A folding shelf on a grill hangs on two arms. This one serves the right front and the left rear; its partner is its mirror image. The datum is the lower of two fixed screws; "out" is away from the grill.

- Screws: 8 mm shoulders, the second 38 mm straight above. Each leaves 3.2 mm between bracket and screw head.
- Shelf: its underside is 74 mm up, with M5 nuts 95 and 225 mm out, 9.6 mm sideways from the bracket's face.
- Load: 45 N at 317 mm out, all on this arm, plus 8 N of shelf weight at 150 mm.
- To fold, the user lifts the shelf by less than 10 mm and swings it down 90°, where it must stop by itself. The bracket offers a face for this, 14.5 mm inward, from 13 to 27 mm below. Raising the shelf must latch it without tools.
- Outdoors; 200,000 a year.

The load tries to tip the arm about the lower screw, so the upper one must hold it back: (45 × 317 + 8 × 150)/38 = 407 N. A hook does this, and an upright slot on the lower screw lets the arm rise 7 mm to free it. Both are 8.3 mm wide. A 35° ramp under the hook's lip guides it over the screw on the way up.

The weakest place is the 11 mm bridge above the hook, at about 115 MPa. That suits S355 at 2 mm, which also leaves 1.2 mm of side play under the screw heads.

The web is deep at the root and tapers to its tip at 266 mm. Its top edge folds over into a flange with two 5.5 mm holes for the shelf. A heel below the slot meets the bracket's face at 90°. The arm is stamped and powder-coated.

The part in CadQuery (millimetres):

```python
"""Arm A."""

from math import radians, tan
import cadquery as cq

HEAVY = 2.0
CLEAR = 5.5
FIRE_X = 274
SHOULDER_D = 8
SHOULDER_PLAY = 0.3
HINGE_X = 290.5
HOOK_Z = 38
HOOK_RAMP = 35
LIFT = 7
SHELF_Y = 217
SHELF_LOW = 74
ARM_Y = 203
ARM_TIP = 266
ARM_SCREWS = (95, 225)
ARM_SCREW_Y = 210


def make_arm_a():
    """Right front and left rear. X and Z count from the lower screw, Y from the middle of the shelf: the bracket's face is at Y = -200.4.
    The hook's ramp rides over its screw; the heel meets the bracket's stop face, at X = -14.5, when the shelf hangs."""
    heel, w, top = FIRE_X + HEAVY - HINGE_X - LIFT, SHOULDER_D + SHOULDER_PLAY, SHELF_LOW - 5
    mouth, tip, rear, nose = HOOK_Z - LIFT - 7, HOOK_Z - 4, -10, -13
    web = [(rear, -13), (13, heel), (19, heel), (46, 17), (ARM_TIP, 60), (ARM_TIP, top), (22, top), (10, HOOK_Z + 15), (nose, HOOK_Z + 15),
           (nose, tip - (nose + w / 2) * tan(radians(HOOK_RAMP))), (-w / 2, tip), (-w / 2, HOOK_Z + SHOULDER_D / 2), (w / 2, HOOK_Z + SHOULDER_D / 2), (w / 2, mouth), (rear, mouth)]
    radii = [9, 5, 4, 15, 4, 0, 5, 5, 4, 2, 1.5, w / 2 - 0.05, w / 2 - 0.05, 4, 2]

    # the heel is cut back behind the slot so that it swings clear of the firebox
    part = cq.Workplane("XZ", origin=(0, -ARM_Y, 0)).polyline(web).close().extrude(-HEAVY)
    for (x, z), r in zip(web, radii):
        if r:
            corner = cq.selectors.NearestToPointSelector((x, HEAVY / 2 - ARM_Y, z))
            part = part.edges("|Y").edges(corner).fillet(r)

    # folded sheet, bent with an inside radius of its own thickness
    outer, inner, edge = HEAVY - ARM_Y, -ARM_Y, 0.5 - SHELF_Y
    bend_y, bend_z = inner - HEAVY, SHELF_LOW - 2 * HEAVY
    shelf = (
        cq.Workplane("YZ", origin=(40, 0, 0))
        .moveTo(outer, top - 2)
        .lineTo(outer, bend_z)
        .tangentArcPoint((bend_y, SHELF_LOW), relative=False)
        .lineTo(edge, SHELF_LOW)
        .lineTo(edge, SHELF_LOW - HEAVY)
        .lineTo(bend_y, SHELF_LOW - HEAVY)
        .tangentArcPoint((inner, bend_z), relative=False)
        .lineTo(inner, top - 2)
        .close()
        .extrude(ARM_TIP - 40)
    )

    slot = (
        cq.Workplane("XZ", origin=(0, -ARM_Y, 0))
        .center(0, -LIFT / 2)
        .slot2D(LIFT + SHOULDER_D, w, 90)
        .extrude(4, both=True)
    )
    screws = (
        cq.Workplane("XY", origin=(0, 0, SHELF_LOW))
        .pushPoints([(x, -ARM_SCREW_Y) for x in ARM_SCREWS])
        .circle(CLEAR / 2)
        .extrude(4, both=True)
    )
    return part.union(shelf).cut(slot).cut(screws)


result = make_arm_a()
```
